The shaft of a worm gear passes out of its oil bath beside a ball bearing, and the oil must stay in. The shaft is 25 mm in diameter, ground slightly oversize at 25.012 mm. Measured along it from the bearing's inner face, a lip seal sits from 5 to 12 mm in a 47 mm bore, the housing then narrows to 38 mm, and the worm wheel's end face must be held at 56 mm. Standard seals for that bore run on 25, 28, 30, 32 or 35 mm. The bearing's inner ring is 33.6 mm across. The shaft turns at 71 rpm in both directions, and 40 such shafts are built a year.

A sleeve does two jobs here: it gives the lip a track and spaces the wheel from the bearing. It is therefore 56 mm long.

On 25 mm the lip would run on the shaft itself, with no room for a sleeve. Of the other four standard diameters I take 32 mm. It bears on the 33.6 mm inner ring without overhanging it, as 35 mm would, and leaves a 3.5 mm wall, where 30 mm leaves 2.5 mm and 28 mm only 1.5 mm. It also clears the 38 mm bore by 3 mm all round.

Grit on a lip wears a groove in soft steel, so the sleeve is turned from 16MnCr5, case-hardened, then ground inside and on the track. The bore is finished 0.024 mm smaller than the shaft. Pressed on, it turns with the shaft and closes the path for oil underneath. Chamfers of 0.7 mm at both ends lead it onto the shaft and spare the seal's lip.

The part in FreeCAD (millimetres):

```python
"""Seal sleeve. The seal's hard, ground track; pressed on, so that it turns with the shaft and no oil passes under it."""

import FreeCAD as App
import Part
from FreeCAD import Vector

WHEEL_W = 24
WORM_Z = 147
JOURNAL = 25
SHOULDER_D = 32
REAR_BEARING_Z = 64
SEAT = 0.012  # the middle of m5, under the inner rings that turn
GRIP = 0.024  # by this much the sleeve's bore is smaller than the shaft
BEARINGS = {6205: (25, 52, 15), 6006: (30, 55, 13), 6200: (10, 30, 9), "HK1512": (15, 21, 12)}


def chamfered(profile):
    """The points of a profile with corners (radius, z) or (radius, z, chamfer)."""
    points = []
    for k, corner in enumerate(profile):
        here = Vector(corner[0], 0, corner[1])
        if len(corner) == 2:
            points.append(here)
            continue
        for near in (profile[k - 1], profile[(k + 1) % len(profile)]):
            along = Vector(near[0], 0, near[1]) - here
            along.normalize()
            points.append(here + along * corner[2])
    return points


def ring_profile(bore, outside, length, edge=0.5):
    return [(bore / 2, 0, edge), (outside / 2, 0, edge), (outside / 2, length, edge), (bore / 2, length, edge)]


BIG_W = BEARINGS[6205][2]
WHEEL_Z = WORM_Z - WHEEL_W / 2
SEAL_SLEEVE = ring_profile(JOURNAL + SEAT - GRIP, SHOULDER_D, WHEEL_Z - REAR_BEARING_Z - BIG_W, 0.7)

points = chamfered(SEAL_SLEEVE)
face = Part.Face(Part.makePolygon(points + points[:1]))

result = face.revolve(Vector(0, 0, 0), Vector(0, 0, 1), 360)
Part.show(result)
```
